Where a side wall of an outdoor IP65 cabinet meets the cap above or below it, a seam 2.7 mm high has to be sealed; there are four such seams in a cabinet, so 32,000 seals a year. Measured from the wall's outer face and from mid-depth, the seal lies on a ledge at least 4.3 mm wide round a tongue with 4 mm corners, along the 362 mm deep outer face and in along both flanges, as far as lips 4 mm thick that lie 61 to 65 mm in and end 197 mm from mid-depth. The foam gaskets of door and rear panel cover the last 6 mm of these lips, and no path for water may remain where seal and gasket meet.

The difficult spot is the end of the seam, where two seals meet at right angles. A strip that stopped flush with the lip would leave a small channel beside it. So each end widens to 7 mm, 1.5 mm past either flank of the lip, and stands 0.25 mm beyond its tip. The gasket then closes on sponge.

The material is EPDM sponge, which bears weather and gives easily. At 4 mm thick it is squeezed to 2.7 mm, or by 1.3 / 4, about a third.

The seal is one flat U, so it has no joint at the corners. Its band is 4.3 mm wide to fit the ledge, with 4 mm radii to follow the tongue. A steel-rule die cuts it from self-adhesive sheet, and the adhesive holds it on the ledge until the cap is screwed down.

The model, in FreeCAD:

```python
"""Joint seal. Lies in the rebate round the side's tongue, under the cap's rim, and runs out between the lips into the gaskets."""

import FreeCAD as App
import Part
from FreeCAD import Vector

WALL = 4
BODY_DEPTH = 362
FRAME, LIP_Y = 65, 197  # depth of the side's flanges, tip of the sealing lip
TONGUE_IN = WALL + 0.3
SEAL_THICK, SEAL_R, SEAL_SPARE, SEAL_TIP = 4, 4, 1.5, LIP_Y + 0.25  # squeezed by a third; its ends stand out round the lips, into the gaskets
SEAL_HALF = [(0, BODY_DEPTH / 2), (FRAME - WALL - SEAL_SPARE, BODY_DEPTH / 2), (FRAME - WALL - SEAL_SPARE, SEAL_TIP), (FRAME + SEAL_SPARE, SEAL_TIP),
             (FRAME + SEAL_SPARE, BODY_DEPTH / 2 - TONGUE_IN), (TONGUE_IN, BODY_DEPTH / 2 - TONGUE_IN)]
SEAL_OUTLINE = [(x, -y) for x, y in SEAL_HALF] + SEAL_HALF[::-1]

corners = [Vector(x, y, 0) for x, y in SEAL_OUTLINE]
outline = Part.Face(Part.makePolygon(corners + corners[:1]))
seal = outline.extrude(Vector(0, 0, SEAL_THICK))

# upright edges at the seal's closed side
upright = [e for e in seal.Edges
           if abs(e.CenterOfMass.z - SEAL_THICK / 2) < 0.01 and e.CenterOfMass.x < TONGUE_IN + 1]
seal = seal.makeFillet(SEAL_R, upright)

result = seal
Part.show(result)
```
